- Lifts three ceramic pins together, to raise a wafer off its chuck.
- Datum: the plane on which the pins' bellows stand, on the chuck's axis, with the pins down.
- Pins: 3.97 across, on a radius of 95, every 120°. They stand 112.5 above the datum and end in holes 5 across, which they must not touch.
- Each pin is inside a bellows with an end ring 20 across. There is vacuum in the bellows and room air around them, so the joint must be tight.
- An air cylinder pushes on the axis through an M8 stud: 188 N, 20 mm of stroke. Its body, 35.5 square, begins 11 below the datum.
- A post 20 across stands 42 from the axis, 45° round from one pin.
- Production: 360 a year.

The pins need deep seats, but the cylinder sits close underneath. The yoke therefore has two thicknesses. It is cut from 19.05 mm plate and milled down to 7.94 in the middle, which leaves 3 mm above the cylinder. At full thickness it would sink 8 mm into it.

Under each pin the full plate remains as a boss with a reamed seat, 4 across and 15 deep. With 0.03 mm of play a pin can lean 0.03 / 15 x 112.5 = 0.23 mm at its tip, and the hole allows 0.5. In the thin web alone it would be 0.43. The seats are blind, because a through hole would let room air into the bellows.

Three tapered arms pass the post with 4 mm to spare, where a disc would run into it. If one pin jams, the whole 188 N bends its arm beside the hub with 188 x 77 / (33 x 7.94² / 6) = 42 N/mm².

Stainless 316L welds cleanly to the bellows and needs no coating in vacuum.

The part in build123d (millimetres):

```python
"""Pin yoke. z = 0 is the chuck's face; the datum, on which the bellows stand, is at z = -113."""

import math
from build123d import *

ADD, CUT = Mode.ADD, Mode.SUBTRACT
UP = (0, 0, 1)
RIGHT = (1, 0, 0)


def facing(out, *points):
    """Places on a face, with z along out; on a wall their y points up."""
    across = RIGHT if out[2] else Vector(UP).cross(Vector(out))
    return [Plane(point, across, out).location for point in points]


def around(radius, count, z, start=0, out=UP):
    return [Rot(0, 0, start + 360 / count * k) * facing(out, (radius, 0, z))[0] for k in range(count)]


PLATE_8 = 7.94
PLATE_19 = 19.05
PIN_R = 95
PIN_D = 4
YOKE_Z = (-113 - PLATE_8, -113)
PIN_SEAT = 15
BELLOWS_D = 20
PINS = around(PIN_R, 3, YOKE_Z[1], -90)


def disc(d, u=0, v=0):
    return Face(Wire.make_circle(d / 2, Plane((u, v, 0))))


def lever(d0, d1, length):
    """Two circles on the u axis and their tangents."""
    lean = (d0 - d1) / 2 / length
    a, b = Vector(lean, math.sqrt(1 - lean**2)), Vector(lean, -math.sqrt(1 - lean**2))
    far = Vector(length, 0)
    return Face(Wire([Edge.make_three_point_arc(a * (d0 / 2), (-d0 / 2, 0), b * (d0 / 2)), Edge.make_line(b * (d0 / 2), far + b * (d1 / 2)),
                      Edge.make_three_point_arc(far + b * (d1 / 2), (length + d1 / 2, 0), far + a * (d1 / 2)), Edge.make_line(far + a * (d1 / 2), a * (d0 / 2))]))


def polar(sketch, count, start=0):
    return [Rot(0, 0, start + 360 / count * k) * sketch for k in range(count)]


def prism(axis, sketches, span, mode=ADD):
    """Extrudes over a span of the axis. Sketches are in (y, z) for x, (x, z) for y and (x, y) for z."""
    low, high = sorted(span)
    plane = {"x": Plane.YZ.offset(low), "y": Plane.XZ.offset(-high), "z": Plane.XY.offset(low)}[axis]
    faces = [plane * face for sketch in (sketches if isinstance(sketches, list) else [sketches]) for face in sketch.faces()]
    extrude(faces, amount=high - low, dir=plane.z_dir, mode=mode)


def drill(places, d, depth, start=0):
    """Holes under the places, from start to depth."""
    extrude([place * Pos(0, 0, -depth) * disc(d) for place in places], amount=depth - start, mode=CUT)


def yoke_relief():
    return disc(2 * PIN_R - BELLOWS_D)


def pin_yoke_blank():
    with BuildPart() as blank:
        prism("z", polar(lever(36, BELLOWS_D, PIN_R), 3, -90), (YOKE_Z[1] - PLATE_19, YOKE_Z[1]))
        fillet([edge for edge in blank.edges().filter_by(Axis.Z) if math.hypot(edge.center().X, edge.center().Y) < PIN_R / 2], 20)
    return blank.part


with BuildPart() as yoke:
    add(pin_yoke_blank())
    prism("z", yoke_relief(), (YOKE_Z[1] - PLATE_19, YOKE_Z[0]), CUT)
    prism("z", disc(8), YOKE_Z, CUT)
    drill(PINS, PIN_D, PIN_SEAT)

result = yoke.part
```
